Please design the seal for the two upright sides of a freezer door. Behind it the air is at -80 °C, in front of it is the room.

Sizes run inward from the door's outer edge; the door is 1,525 mm high.
- Shut, the door's face stands 17 mm from the cabinet's. In the cold the door bows, and the gap may grow to 18.6 mm.
- The cabinet's flat landing face runs from 15 to 88 mm in.
- The door has a groove centred 35 mm in. Its mouth is 4 mm wide and 2 mm deep; below that it is 7 mm wide, down to 8 mm.
- Horizontal lengths of the same profile join it at the corners without a leak.

A hand latch closes the door, so aim for about 75 N per metre of seal. It must be replaceable. Two a freezer, so 4,000 a year.

Silicone stays soft at lower temperatures than other common rubbers. The seal has one section throughout, so it is extruded, then cut at 45 degrees for corners that are vulcanised to the horizontal lengths.

Free height is 20 mm. That gives 3 mm of squeeze in the 17 mm gap, and 1.4 mm is left where the cold door bows to 18.6 mm.

To keep the force low the body is hollow, with 1.5 mm walls. A 1.4 mm web splits it into two chambers, which also hold still air against the heat. The force per metre has to be measured on a sample. Thin lips widen the crown to 44 mm; the outer one runs 2 mm past the flat.

A barbed dart, 3.8 mm at the neck and 5.4 mm at the barbs, snaps into the groove and pulls out for replacement.

The model, in CadQuery:

```python
"""Gasket upright, lying along X: Y runs inward from the door's outer edge, Z from the door's face toward the cabinet."""

import cadquery as cq


def mirrored(corners):
    return corners + [(-x, y) for x, y in corners[::-1]]


HEIGHT = 1525
LAND = 35
DART = [(LAND + u, v) for u, v in mirrored([(-1.9, 0), (-1.9, -2), (-2.7, -2), (-1, -7)])]
GASKET_SECTION = [(18, 0), *DART, (52, 0), (54, 4), (54, 13), (53, 17), (57, 18.5), (57, 20), (13, 20), (13, 18.5), (17, 17), (16, 13), (16, 4)]
GASKET_HOLLOWS = [[(LAND + s * u, v) for u, v in ((0.7, 1.5), (16, 1.5), (17.5, 4.4), (17.5, 12.8), (16, 18.5), (0.7, 18.5))] for s in (-1, 1)]

length = HEIGHT

section = cq.Workplane("YZ").polyline(GASKET_SECTION).close()
for hollow in GASKET_HOLLOWS:
    section = section.polyline(hollow).close()

mitres = (
    cq.Workplane("XY")
    .polyline([(-length / 2, 0), (length / 2, 0), (0, length / 2)])
    .close()
    .extrude(30, both=True)
)

result = section.extrude(length / 2, both=True).intersect(mitres)
```
